The rear end of a tractor's engine hood needs a support that also lets the hood be lifted off. The hood is two thin plastic halves that meet on the centre line. Heights are from the deck's top.

- Inside of the hood at this place: an arch 827 high and 521 to each side, with nearly upright flanks and rounded shoulders. The plastic ends at 165.
- Between this support and the next, 1185 mm ahead, the plastic grows up to 3.8 mm more than steel.
- Two tapped feet, 60 wide, stand on the deck right behind it, centred 483 to each side.
- A lagged exhaust pipe passes through, reaching 383 to the right.
- Somebody may lean on the top with 500 N.
- Hot engine air, dust.
- Number a year: ten.

The support has to follow a free curve and leave the engine bay open, so it is a flat rib: an arch laser cut in one piece from 6 mm S355. Cutting gives any curve at no extra cost, where a bent tube would need forming to match.

The outer edge runs 4 mm inside the plastic. That gap is for elastic adhesive, which takes its half of the growth, 1.9 mm, as shear. A rigid joint would crack the panel.

The arch is 51 mm deep at the top. The legs are as slender as the arch and hold its ends only in part, so leaning on the top is counted without their help: at most 500 × 1042/4 = 130 N m, or 50 MPa, where S355 yields at 355. Fore and aft the thin rib is soft, and the bonded hood has to steady it.

Below the plastic the legs run straight down to the deck. They are 65 mm wide at the bottom, to cover the feet that are welded on, and stay 68 mm clear of the exhaust's lagging.

The part in CadQuery (millimetres):

```python
"""Hood back hoop, drawn flat: x is to the tractor's left, y is up from the ground and z is forward. The deck's top is y = 1650."""

import math
import cadquery as cq

DECK_Z = 1640
BEAD_T = 4
BEAD_W = 30
HOOD_HALF = 521
HOOD_RIBS = [((1750, 2470), (1750, 1650)), ((2200, 2478), (2200, 1660)), ((2650, 2472), (2620, 1670)), ((3050, 2448), (2960, 1680)), ((3450, 2408), (3240, 1660)), ((3850, 2350), (3440, 1600)), ((4200, 2286), (3600, 1520)), ((4470, 2232), (3700, 1460)),
             ((4645, 2175), (3770, 1410)), ((4738, 2040), (3820, 1360)), ((4795, 1820), (3860, 1290)), ((4832, 1580), (3890, 1200)), ((4815, 1300), (3900, 1080)), ((4770, 950), (3900, 900))]
DECK_T = 10
HOOP_T = 6
HOOP_W = 55
DECK_TOP = DECK_Z + DECK_T
HOOD_HOOPS = (2160, 3345, 3465, 4318)
HOOP_ENDS = (1840, 1975, 1975, 1320)


def shifted(corners, gap):
    """The open path that runs at a gap to the right of another."""
    points, out = [cq.Vector(*c) for c in corners], []
    ways = [(b - a).normalized() for a, b in zip(points, points[1:])]
    for p, a, b in zip(points, ways[:1] + ways, ways + ways[-1:]):
        q = p + cq.Vector(a.y + b.y, -a.x - b.x) * (gap / (1 + a.dot(b)))
        out.append((q.x, q.y))
    return out


def former(ribs, half, fullness):
    """The inside of a right-hand panel: sections that shrink from the centre line along each rib."""
    depth = sum(math.dist(*rib) for rib in ribs) / len(ribs)
    fine = [(-40, 0)] + [(half * math.sin(t) ** (2 / fullness), 1 - math.cos(t) ** (2 / fullness)) for t in (k * math.pi / 4000 for k in range(2000))]
    run = [0]
    for a, b in zip(fine, fine[1:]):
        run.append(run[-1] + math.hypot(b[0] - a[0], (b[1] - a[1]) * depth))
    sections = []
    for k in range(24):
        s = 0.97 * run[-1] * k / 23
        i = max(n for n, r in enumerate(run) if r <= s)
        y, part = (a + (b - a) * (s - run[i]) / (run[i + 1] - run[i]) for a, b in zip(fine[i], fine[i + 1]))
        part += 0.03 * y / depth * (1 - part)  # draft
        points = [cq.Vector(a[0] + part * (b[0] - a[0]), -y, a[1] + part * (b[1] - a[1])) for a, b in ribs]
        corner = cq.Vector(points[0].x + 1, -y, points[-1].z - 1)
        sections.append(cq.Wire.assembleEdges([
            cq.Edge.makeSpline(points, parameters=list(range(len(points)))),
            cq.Edge.makeLine(points[-1], corner),
            cq.Edge.makeLine(corner, points[0]),
        ]))
    return cq.Solid.makeLoft(sections)


def hoop_edge(solid, x, low):
    """The panel's inside at x, from the top down to a height, as (y, z) on the left."""
    section = solid.intersect(cq.Face.makePlane(9000, 9000, (x, 0, 0), (1, 0, 0)))
    edge = max(section.Edges(), key=lambda e: e.Center().z)
    points = [(-p.y, p.z) for p in edge.positions([k / 4000 for k in range(4001)], mode="parameter")]
    points = points if points[0][0] < points[-1][0] else points[::-1]
    run = [0]
    for a, b in zip(points, points[1:]):
        run.append(run[-1] + math.dist(a, b))

    def crossing(over):
        """The length along the line at which over turns positive."""
        k = next(k for k, b in enumerate(points[1:]) if over(b) > 0)
        a, b = over(points[k]), over(points[k + 1])
        return run[k] + (run[k + 1] - run[k]) * a / (a - b)

    start, end = crossing(lambda p: p[0]), crossing(lambda p: low - p[1])
    line = []
    for n in range(49):
        s = start + (end - start) * n / 48
        k = max(i for i, r in enumerate(run) if r <= s)
        part = (s - run[k]) / (run[k + 1] - run[k])
        line.append(tuple(a + (b - a) * part for a, b in zip(points[k], points[k + 1])))
    return line


def inside_of(line, gap):
    """A line that starts in the tractor's middle, moved inward."""
    (_, top), *rest = shifted(line, gap)
    return [(0, top), *rest]


def arcs_through(profile, points):
    """Carry a profile on from the first point, with an arc through every three."""
    for middle, end in zip(points[1::2], points[2::2]):
        profile = profile.threePointArc(middle, end)
    return profile


def hoop(x, low, leg):
    """A rib that follows a panel; leg is the rest of its left half, from outside to inside."""
    solid = former(HOOD_RIBS, HOOD_HALF, 5)
    # The two edges of the adhesive; the hoop is midway between them
    start = x + (HOOP_T - BEAD_W) / 2
    back, front = (hoop_edge(solid, at, low) for at in (start, start + BEAD_W))
    edge = [((a[0] + b[0]) / 2, (a[1] + b[1]) / 2) for a, b in zip(back, front)]
    outer, inner = inside_of(edge, BEAD_T), inside_of(edge[::8], HOOP_W)

    profile = arcs_through(cq.Workplane("XY").moveTo(*outer[0]), outer)
    for point in [*leg, inner[-1]]:
        profile = profile.lineTo(*point)
    profile = arcs_through(profile, inner[::-1]).close()
    return profile.extrude(HOOP_T).mirror("YZ", union=True)


def make_hood_back_hoop():
    return hoop(HOOD_HOOPS[0], HOOP_ENDS[0], [(HOOD_HALF - 5, DECK_TOP), (HOOD_HALF - 70, DECK_TOP)])


result = make_hood_back_hoop()
```
